Steel bands hold a transformer's yoke together, and their ends are bolted to steel lugs. If both ends touched metal, band and frame would form a closed turn with up to 15.4 V in it. This part keeps the front end insulated while the nut's force passes through it.

- Lug: 12 mm thick, with a 20 mm hole.
- Stud: M16, through the middle of the hole.
- Washer under the nut: 30 mm outside, 17 mm inside.
- Force: 5 kN along the stud, held for the life of the transformer.

It must stay in place by itself once the nut is tight. Surroundings are dry and warm. Quantity: 2400 a year, eight for each transformer.

Steady pressure on a warm insulator calls for something that does not creep away from under the nut, so I choose glass-epoxy laminate, G10, and turn it. For 2400 simple round pieces a year a mould isn't needed.

It has two parts. A 19.6 mm body, 12 long, lines the lug's hole through its full thickness, so the stud can't touch the steel if it leans. The bore is 16.5, which leaves a wall of 1.55 mm, plenty for 15.4 V.

A flange 32 in diameter and 3 thick separates washer and lug. It stands 1 mm beyond the washer all round. The force passes through the ring between the 20 mm hole and the 30 mm washer, 393 mm², so the pressure is 12.7 MPa. The body's tip has a 0.5 mm chamfer for entry, and the nut holds the bush captive.

The part in CadQuery (millimetres):

```python
"""Band bush. Insulates a band's front end, so that bands and clamps close no turn round the yoke."""

import cadquery as cq

EDGE_BREAK = 0.5
LUG_HOLE = 20
LUG_T = 12
BUSH_D, BUSH_BORE, BUSH_FLANGE_D, BUSH_FLANGE_T = LUG_HOLE - 0.4, 16.5, 32, 3

bush = (
    cq.Workplane("XY")
    .circle(BUSH_FLANGE_D / 2)
    .extrude(-BUSH_FLANGE_T)
    .faces(">Z")
    .workplane()
    .circle(BUSH_D / 2)
    .extrude(LUG_T)
    .faces(">Z")
    .edges()
    .chamfer(EDGE_BREAK)
    .faces(">Z")
    .workplane()
    .hole(BUSH_BORE)
)

result = bush
```
